A robot's track is tightened by moving its front wheel forward. This part joins the sliding plate on the hull to the arm that carries the wheel.

The datum is the plate's outer face, on the part's axis; distances run outward.

- Sliding plate: steel, 12 mm thick, with a 30 mm hole.
- Arm: steel, 20 mm thick, with a 24 mm hole. Its inner face is at 66 mm.
- An M12 adjusting screw pushes forward on the part's rear side at 21 mm. At its middle setting the tip is 20 mm behind the axis.
- The wheel's axis is 97 mm ahead. The wheel has two halves, 144 mm across; the inner one turns beside the part, from 11 to 43 mm. At worst the whole wheel is pulled with 5 kN, rearward and 27° down, in the arm's middle plane.
- Permanent joints at both ends.
- Mud, water and stones.
- 400 a year, two per robot.

The load acts at 76 mm, the middle of the arm, so the foot sees 5 × 76 = 380 Nm. A solid round post suits this and can be turned in one piece. I choose S355, which welds well to both steel plates.

The body is 40 mm across and 66 mm long. That puts its rear side exactly at the adjusting screw's tip, and its shoulders set the distance between plate and arm. In front it clears the wheel's rim by 97 − 72 − 20 = 5 mm, so it can't grow much thicker. Bending at the foot is 60 MPa. The wheel's offset adds a twist of 5 × 97 × sin 27° = 220 Nm, or 18 MPa. Even the smaller inner spigot alone would see about 148 MPa of bending.

That spigot is 29.7 mm across and 11 mm long. It centres the post in the plate's 30 mm hole and ends 1 mm below the far face, so nothing stands out where the plate slides. The outer spigot, 23.7 × 20 mm, fills the arm's full thickness. Both have a 1 mm chamfer for entry.

CAD program (CadQuery, mm):

```python
"""Tension post."""

import cadquery as cq

HULL_HALF = 235
TRACK_Y = 335
SIDE_T = 12
ARM_T = 20
SIDE_FACE = HULL_HALF + SIDE_T

ARM_FACE = TRACK_Y - ARM_T / 2 - SIDE_FACE  # from the hull's fixed plate, on which the sliding plate lies, to the arm's inner face
TENSION_POST_L = ARM_FACE - SIDE_T

result = (
    cq.Workplane("XY")
    .circle(40 / 2)
    .extrude(TENSION_POST_L)
    .faces(">Z")
    .workplane()
    .circle(23.7 / 2)
    .extrude(ARM_T)
    .faces("<Z")
    .workplane()
    .circle(29.7 / 2)
    .extrude(11)
    .faces("<Z or >Z")
    .edges()
    .chamfer(1)
)
```
